A pin is wanted to link a fork to a crank, 400 a year. It works in room air, 15 to 80 °C, and the joint turns about 32° each way once a minute.

From the middle of the pin:
- The crank's bronze bush has a 6.35 mm bore and is 9.5 mm long. Its flange is on one side only, so it reaches 5.55 mm to that side and 3.95 mm to the other.
- The fork's two plastic bushes, also 6.35 mm bore, reach from 5.7 to 10.5 mm on each side.
- The fork's outer faces are at 11.6 mm.
- An E-clip for a 1/4 inch shaft, 0.64 mm thick, holds the pin outside each face. It needs a 5.33 mm groove.

The load across the pin is 500 N. The pin must slide in by hand from one side, and come out again for service.

Bending decides more than shear. With 250 N on each fork bush, acting about 5.7 mm from each half of the crank's load, the moment is 1.4 N m. The crank's bush sits 0.8 mm off the middle, which shifts about 25 N from one fork bush to the other but leaves the moment at 1.4 N m. On a 6.31 mm pin that is about 58 MPa, so easily turned 303 stainless is strong enough, and it does not rust against the bronze.

The diameter is 0.04 mm under the bushes' bores, so the pin slides in by hand. It is ground to Ra 0.4, because both plastic and bronze run on it.

The two clip grooves are 0.74 mm wide and start 0.1 mm outside the fork's faces, so the clips never clamp the fork. At 26.8 mm long, the pin keeps nearly 1 mm of metal beyond each groove to back the clip. Chamfers of 0.3 mm on the ends keep it from scraping the plastic bushes on the way in.

The part in FreeCAD (millimetres):

```python
"""Clevis pin."""

import FreeCAD as App
import Part
from FreeCAD import Vector

PIN_CHAMFER = 0.3
CLEVIS_W = 23.2
PIN_D, PIN_PLAY, PIN_L = 6.35, 0.04, 26.8
E_GROOVE_D = 5.33
E_GROOVE_W = 0.74
E_GROOVE_X = CLEVIS_W / 2 + 0.1


def ring(bore, outside, length, z=0):
    base = Vector(0, 0, z)
    outer = Part.makeCylinder(outside / 2, length, base)
    return outer.cut(Part.makeCylinder(bore / 2, length, base))


pin = Part.makeCylinder((PIN_D - PIN_PLAY) / 2, PIN_L, Vector(0, 0, -PIN_L / 2))
rims = [e for e in pin.Edges if isinstance(e.Curve, Part.Circle)]
pin = pin.makeChamfer(PIN_CHAMFER, rims)
for start in (E_GROOVE_X, -E_GROOVE_X - E_GROOVE_W):
    pin = pin.cut(ring(E_GROOVE_D, PIN_D, E_GROOVE_W, start))

result = pin
Part.show(result)
```
